Job: keep a pallet truck's fork carriage upright as it rises. Two links work side by side at each flank, one on each face of the lugs, so we need 1,200 a year.

From the frame's pivot as datum, the carriage's pivot lies 115 mm to the rear and 60 mm lower with the forks down, and 60 mm higher with them up. Both pivots have 20 mm pins, f7, which turn in bushes in the 20 mm lugs. A 22 mm round distance piece, 22 mm long, joins each pair of links midway. The carriage's wall stands 42 mm behind its pivot. We estimate 4 kN along each pair, in either direction. Lifts are slow but frequent, in a dry warehouse.

The centre distance follows from the pivots: √(115² + 60²) = 129.7 mm. The link swings 27.5 degrees either side of level.

I use flat S355, 8 mm thick, cut by laser. The two 20 mm holes are reamed in line after each pair is welded to its distance piece, so the pair cannot bind on its pins. The bushes are in the lugs, so the links need none.

Each link takes 2 kN. Beside a hole, the section is (36 - 20) × 8 = 128 mm², which gives 16 MPa, and the pin presses at 2,000/(20 × 8) = 12.5 MPa. Both are low, and links this short are far from buckling when the force turns to compression.

The ends have an 18 mm radius, joined by straight edges. That leaves 8 mm of steel round each hole and 24 mm to the carriage's wall. The distance piece leaves 1 mm between each link and the lug.

The model, in build123d:

```python
"""Upper link."""

import math
from build123d import *

LIFT = 120
HEEL_PIN = (-48, 50)
LEVER_RUN = 115
FRAME_PIN = (HEEL_PIN[0] - LEVER_RUN, HEEL_PIN[1] + LIFT / 2)
LEVER_L = math.dist(HEEL_PIN, FRAME_PIN)
LINK_T = 8


def polar(r, degrees, about=(0, 0)):
    return about[0] + r * math.cos(math.radians(degrees)), about[1] + r * math.sin(math.radians(degrees))


def heading(a, b):
    return math.degrees(math.atan2(b[1] - a[1], b[0] - a[0]))


def lobes(*circles):
    """A lever's face: circles (u, v, radius), anticlockwise, joined by their tangents."""
    pairs = list(zip(circles, circles[1:] + circles[:1]))
    normals = [heading(a, b) - math.degrees(math.acos((a[2] - b[2]) / math.dist(a[:2], b[:2]))) for a, b in pairs]
    with BuildSketch(mode=Mode.PRIVATE) as face:
        with BuildLine():
            for (a, b), before, after in zip(pairs, normals[-1:] + normals, normals):
                ThreePointArc(polar(a[2], before, a), polar(a[2], before + (after - before) % 360 / 2, a), polar(a[2], after, a))
                Line(polar(a[2], after, a), polar(b[2], after, b))
        make_face()
    return face.sketch


def discs(*groups):
    """Circles in groups of (diameter, centres)."""
    with BuildSketch(mode=Mode.PRIVATE) as face:
        for d, centres in groups:
            with Locations(*centres):
                Circle(d / 2)
    return face.sketch


def plate(face, t, *holes, cuts=()):
    """A flat piece on z = 0, with holes in groups of (diameter, centres) and other cut-outs."""
    with BuildPart(mode=Mode.PRIVATE) as piece:
        with BuildSketch():
            add(face)
            for cut in (*cuts, *[discs(group) for group in holes]):
                add(cut, mode=Mode.SUBTRACT)
        extrude(amount=t)
    return piece.part


result = plate(lobes((0, 0, 18), (LEVER_L, 0, 18)), LINK_T, (20, [(0, 0), (LEVER_L, 0)]))
```
